- The pressure tube round an underwater robot's electronics, 364 mm long between its two end flanges; 40 a year.
- Sea water at 300 m: 3.02 MPa outside, air inside.
- Flange spigots, the same at both ends: 107.3 mm across, 30 mm long, with two 3.5 mm O-rings 12.5 and 19.5 mm in from the tube's end. The ring grooves' floor is 102 mm across. The rings seal in a 107.5 mm bore.
- Each flange is held by four M4 × 6 set screws at 45°, 150°, 210° and 315°, in a groove 5 mm from the tube's end whose floor is 102.3 mm across.
- The tube has no anode of its own. The set screws join it to the stern flange, which carries a zinc one, and on to the bow flange. The floors of both flanges' grooves are masked at anodising, so that the screws stand on bare metal.
- A saddle and strap clamp the outside at 114.3 mm.
- Inside, rings of 105.5 mm must pass, and sprung heat gaskets, 108.3 mm across when free, must be squeezed by about 1 mm all round.
- For service the tube slides off over all this, past the O-rings, many times.

Collapse decides the wall. In 6061-T6 with 4 mm of wall, and 304 mm between the spigots' tips, the tube buckles at about 17 MPa by von Mises' formula, against 3.02. With 2 mm it would buckle at 2.9. The bore is then 106.3 mm, which passes the 105.5 mm rings and squeezes the gaskets by 1 mm.

Both ends are turned out to the 107.5 mm seal bore for 31 mm. The wall there is 3.4 mm, and hoop stress is 3.02 × 57.15/3.4 = 51 MPa.

The set screws' holes could cut the O-rings as they slide past. So the first 7.5 mm is relieved to 109 mm, the size of an uncompressed ring, and a 20° lead-in then squeezes it gently. This relief lies outside the seals, where the water presses on both faces, so its 2.65 mm wall is enough. It still gives the M4 screws nearly four threads.

Anodising protects the outside and the seal bores. Where it gets scratched, the zinc anode must take over, and its current comes through the set screws. So their eight threads are masked at anodising, and the screws go in with conductive zinc paste; the tube must then read under 1 ohm to the anode.

The model, in build123d:

```python
"""Main tube."""

import math
from build123d import *

MAIN = dict(od=114.3, id=106.3, seal=107.5, z=172, x=(-139, 225))
SPIGOT_L = 30
LOCK_Z = 5
LOCK_SCREW_L = 6


def polar(radius, angle):
    return radius * math.cos(math.radians(angle)), radius * math.sin(math.radians(angle))


def outline(corners):
    """A sketch through corners (x, y) or (x, y, radius)."""
    with BuildSketch() as sketch:
        area = sum(a[0] * b[1] - a[1] * b[0] for a, b in zip(corners, [*corners[1:], corners[0]]))
        Polygon(*[c[:2] for c in corners][::1 if area > 0 else -1], align=None)
        for x, y, radius in (c for c in corners if len(c) > 2):
            fillet(sketch.vertices().sort_by_distance((x, y, 0))[0], radius)
    return sketch.sketch


def turned(corners):
    """A solid about z from its half section (radius, z)."""
    with BuildPart() as part:
        revolve(Plane.XZ * outline(corners), Axis.Z)
    return part.part


def spot(at, out):
    """Where a hole starts or a screw sits; its z points out of the work."""
    return Location(Plane(at, z_dir=out))


def cut(spots, tool):
    with Locations(*spots):
        add(tool, mode=Mode.SUBTRACT)


def drill(spots, d, depth, seat=None):
    """Plain holes; seat is a counterbore's diameter and depth."""
    mouth = [(seat[0] / 2, 1), (seat[0] / 2, -seat[1]), (d / 2, -seat[1])] if seat else [(d / 2, 1)]
    cut(spots, turned([(0, 1), *mouth, (d / 2, -depth), (0, -depth)]))


def radial(radius, z, angles):
    return [spot((*polar(radius, a), z), (*polar(1, a), 0)) for a in angles]


LOCK_ANGLES = (45, 150, 210, 315)


def length(tube):
    return tube["x"][1] - tube["x"][0]


def lock_spots(tube):
    return [p for z in (LOCK_Z, length(tube) - LOCK_Z) for p in radial(tube["od"] / 2, z, LOCK_ANGLES)]


def tube_mouth(tube):
    """One end's inside, as radius and depth: a relief past the lock screws, a 20 degree lead-in and the seal bore."""
    r = tube["seal"] / 2
    return [(r + 1.05, 0), (r + 0.75, 0.3), (r + 0.75, 7.5), (r, 9.6), (r, SPIGOT_L + 1), (tube["id"] / 2, SPIGOT_L + 3)]


tube = MAIN

end = [(tube["od"] / 2, 0.5), (tube["od"] / 2 - 0.5, 0), *tube_mouth(tube)]
with BuildPart() as part:
    add(turned(end + [(r, length(tube) - z) for r, z in reversed(end)]))
    drill(lock_spots(tube), 4, LOCK_SCREW_L)

result = part.part
```
